- One of the fixed wheels in a milling machine's feed gearbox. A gear on the next shaft slides into mesh with it to give one of the feeds.
- Mate: 34 teeth, module 2, 12 mm wide, on a shaft 84 mm away. It comes in endways from either side, at standstill.
- Own shaft: splines 6 x 16 x 20. Two circlips hold the wheel between 183 and 195 mm from the front bearing's inner face, which is the datum.
- Torque: at most 37 N m. The overload clutch slips at 50 N m, and 50 x 18/72 x 60/30 x 50/34 = 37.
- Speed up to 354 rpm, in splashed oil.
- Yearly need: 300.

The centres fix the teeth: 84 mm at module 2 means 84 teeth in the pair, so 50 go here. That gives a pitch diameter of 100 mm.

The wheel is a plain disc 12 mm wide. It needs no hub, because the splines carry the torque over that width: 37 / 0.009 / 6 = 685 N on each, about 31 MPa. The circlips keep it in place.

The teeth carry 37 / 0.05 = 740 N, which puts about 740 / (12 x 2 x 0.41) = 75 MPa on the root. Strength alone would not ask for a hardened gear. The shifting does: the mate's teeth knock against the ends of these each time a feed is chosen. So I use 20MnCr5, turned, broached, hobbed and case-hardened.

For the same reason the teeth are bevelled at both ends, from 104 mm down to 99 mm diameter within 1 mm. The sliding gear then finds the gaps from either side.

The model, in build123d:

```python
"""Feed wheel 50. z = 0 is its end face 183 mm from the front bearing's inner face; z runs away from that bearing."""

from math import acos, atan2, cos, degrees, dist, pi, radians, sin, tan
from build123d import *

CUT, KEEP = Mode.SUBTRACT, Mode.INTERSECT
UP = (Align.CENTER, Align.CENTER, Align.MIN)
WAYS = {"+x": (1, 0, 0), "-x": (-1, 0, 0), "+y": (0, 1, 0), "-y": (0, -1, 0), "+z": (0, 0, 1), "-z": (0, 0, -1)}
NEXT = {"x": "+y", "y": "+z", "z": "+x"}


def place(x, y, z, way="+z", spin=0):
    """Where a round piece lies: its own z points along way, its own x along the next axis (x: y, y: z, z: x), turned by spin."""
    return Plane((x, y, z), x_dir=WAYS[NEXT[way[1]]], z_dir=WAYS[way]).location * Rot(0, 0, spin)


def point(axis, at, along):
    """The point at `along` on a line parallel to axis; at: the two other coordinates, in the order x, y, z."""
    k = "xyz".index(axis)
    return (*at[:k], along, *at[k:])


def polar(r, angle, centre=(0, 0)):
    return (centre[0] + r * cos(radians(angle)), centre[1] + r * sin(radians(angle)))


def outline(corners):
    """A face through corners (u, v) or (u, v, radius)."""
    face = Face(Wire.make_polygon([c[:2] for c in corners]))
    for u, v, r in (c for c in corners if len(c) == 3 and c[2]):
        face = face.fillet_2d(r, [min(face.vertices(), key=lambda corner: dist((corner.X, corner.Y), (u, v)))])
    return face if face.normal_at().Z > 0 else -face


def prism(axis, corners, start, end, mode=Mode.ADD):
    """Extrudes an outline (or a sketch) along an axis; it is drawn in the two other coordinates, in the order x, y, z."""
    face = outline(corners) if isinstance(corners, list) else corners
    plane = {"x": Plane.YZ, "y": Plane.XZ, "z": Plane.XY}[axis]
    extrude(face.moved(Pos(point(axis, (0, 0), start)) * plane.location), amount=end - start, dir=WAYS["+" + axis], mode=mode)


def bosses(axis, spots, d, start, end, mode=Mode.ADD):
    """Cylinders along an axis, one at each spot."""
    with Locations([place(*point(axis, at, min(start, end)), "+" + axis) for at in spots]):
        Cylinder(d / 2, abs(end - start), align=UP, mode=mode)


def holes(axis, spots, d, start, end):
    bosses(axis, spots, d, start, end, CUT)


def lathe(profile, mode=Mode.ADD):
    """Revolves a profile of (diameter, z) or (diameter, z, radius) about z."""
    revolve(outline([(p[0] / 2, *p[1:]) for p in profile]).moved(Plane.XZ.location), Axis.Z, mode=mode)


def stepped(steps, bore=0, start=0, edge=0.5):
    """Turns steps of (diameter, z at which it ends) from z = start, with both ends chamfered."""
    profile, z = [], start
    for d, end in steps:
        profile += [(d, z), (d, end)]
        z = end
    first, last = steps[0][0], steps[-1][0]
    lathe([(bore, start), (first - 2 * edge, start), (first, start + edge), *profile[1:-1], (last, z - edge), (last - 2 * edge, z), (bore, z)])


def spline_section(size, turn=0):
    """The bore of a hub with straight-sided splines: size is (count, minor, major, width)."""
    count, minor, major, width = size
    with BuildSketch(mode=Mode.PRIVATE) as sketch:
        with PolarLocations(0, count // 2, turn, 180):
            Rectangle(major + 2, width)
        Circle(major / 2, mode=KEEP)
        Circle(minor / 2)
    return sketch.sketch


def broach(bore, start, end, turn=0, key=None):
    """A hub's bore: a diameter, a spline size, or (diameter, "key") with a DIN 6885 keyway; key: the smaller shaft whose key a thin hub takes."""
    if not isinstance(bore, tuple):
        return holes("z", [(0, 0)], bore, start, end)
    if len(bore) == 4:
        return prism("z", spline_section(bore, turn=turn), start, end, CUT)
    width, height, sunk = key_size(key or bore[0])
    with BuildSketch(mode=Mode.PRIVATE) as keyed:
        Circle(bore[0] / 2)
        Rectangle(bore[0] / 2 + height - sunk + 0.3, width, turn, align=(Align.MIN, Align.CENTER))
    prism("z", keyed.sketch, start, end, CUT)


def key_size(d):
    """DIN 6885: width, height and depth in the shaft."""
    return next(size for most, size in KEYS if d <= most)


def half_tooth(module, teeth, r):
    """Half the angle that an involute tooth of 20 degrees takes at radius r, in degrees."""
    base = module * teeth / 2 * cos(radians(20))
    involute = lambda a: tan(a) - a
    return degrees((pi / 2 - BACKLASH) / teeth + involute(radians(20)) - involute(acos(min(1, base / r))))


def tooth_edges(module, teeth, mid):
    """One involute tooth with the hob's root fillets, and the floor of the gap after it."""
    pitch, gap = module * teeth / 2, 180 / teeth
    root, tip = pitch - 1.25 * module, pitch + module
    land = gap - degrees(0.1 * module / root)
    rise, fall = ([polar(r, mid + side * half_tooth(module, teeth, r)) for r in (root + (0.38 + 3 / teeth) * module, pitch, tip)] for side in (-1, 1))
    return [Edge.make_tangent_arc(polar(root, mid - land), polar(1, mid - land + 90), rise[0]), Edge.make_three_point_arc(*rise),
            Edge.make_three_point_arc(rise[2], polar(tip, mid), fall[2]), Edge.make_three_point_arc(*fall[::-1]),
            Edge.make_tangent_arc(polar(root, mid + land), polar(1, mid + land - 90), fall[0]),
            Edge.make_three_point_arc(*(polar(root, mid + angle) for angle in (land, gap, 2 * gap - land)))]


def gear_section(module, teeth, phase=0):
    """One of the teeth points to the angle phase."""
    with BuildSketch(mode=Mode.PRIVATE) as sketch:
        add(Face(Wire([edge for k in range(teeth) for edge in tooth_edges(module, teeth, phase + 360 * k / teeth)])))
    return sketch.sketch


def toothed_rim(module, teeth, width, phase=0, shifts=False):
    """Teeth from z = 0 to width; those that slide into mesh are chamfered at both ends."""
    if not shifts:
        return prism("z", gear_section(module, teeth, phase), 0, width)
    over, under, lead = module * (teeth + 2.5), module * (teeth - 0.5), 0.6 * module
    edges = tooth_edges(module, teeth, 180)
    with BuildPart(mode=Mode.PRIVATE) as tooth:
        prism("z", Face(Wire([*edges, Edge.make_line(edges[-1] @ 1, (0, 0)), Edge.make_line((0, 0), edges[0] @ 0)])), 0, width)
        lathe([(0, -lead), (2 * under - over, -lead), (over, lead), (over, width - lead), (2 * under - over, width + lead), (0, width + lead)], KEEP)
    skin = tooth.faces().filter_by(lambda face: face.geom_type != GeomType.PLANE or abs(face.normal_at().Z) > 0.5)
    add(Solid(Shell([at * face for at in PolarLocations(0, teeth, phase - 180).local_locations for face in skin])))


def meshed(teeth, mate_teeth, toward=0, mate_phase=0):
    """The phase at which a wheel meshes with its mate; toward: the angle at which it lies, seen from the mate."""
    return (toward + 180 + (180 + (toward - mate_phase) * mate_teeth) / teeth) % (360 / teeth)


def driven(pair, toward=0):
    """The phase of a pair's second wheel, when the first has none."""
    return meshed(pair[1], pair[0], toward)


def beside(centre, distance, angle):
    """A shaft's place (x, z) from its neighbour's; the angle counts from +z toward +x."""
    return (centre[0] + distance * sin(radians(angle)), centre[1] + distance * cos(radians(angle)))


def bearing_of(to, centre):
    return degrees(atan2(to[0] - centre[0], to[1] - centre[1]))


def centres(module, pair):
    return module * sum(pair) / 2


BACKLASH = 0.05  # off each tooth, in modules
KEYS = [(17, (5, 5, 3)), (22, (6, 6, 3.5)), (30, (8, 7, 4)), (38, (10, 8, 5))]  # DIN 6885, by largest shaft
SPLINE_20 = (6, 16, 20, 4)
FIRST_PAIRS = [(29, 55), (34, 50), (24, 60)]  # module 2; the drivers slide
FEED_INPUT = (24, 66)
FEED_MOTOR_AT = (-30, -305)
FEED_1 = beside(FEED_MOTOR_AT, centres(2, FEED_INPUT), -90)
FEED_2 = beside(FEED_1, centres(2, FIRST_PAIRS[0]), -135)
FEED_WIDTH = 12
module = 2
teeth = FIRST_PAIRS[1][1]
width = FEED_WIDTH
bore = SPLINE_20
phase = driven(FIRST_PAIRS[1], bearing_of(FEED_2, FEED_1))
hub = None
shifts = True

d, start, end = hub or (0, 0, width)
with BuildPart() as gear:
    toothed_rim(module, teeth, width, phase, shifts)
    if hub:
        stepped([(d, end)], start=start)
    broach(bore, min(start, 0), max(end, width))

result = gear.part
```
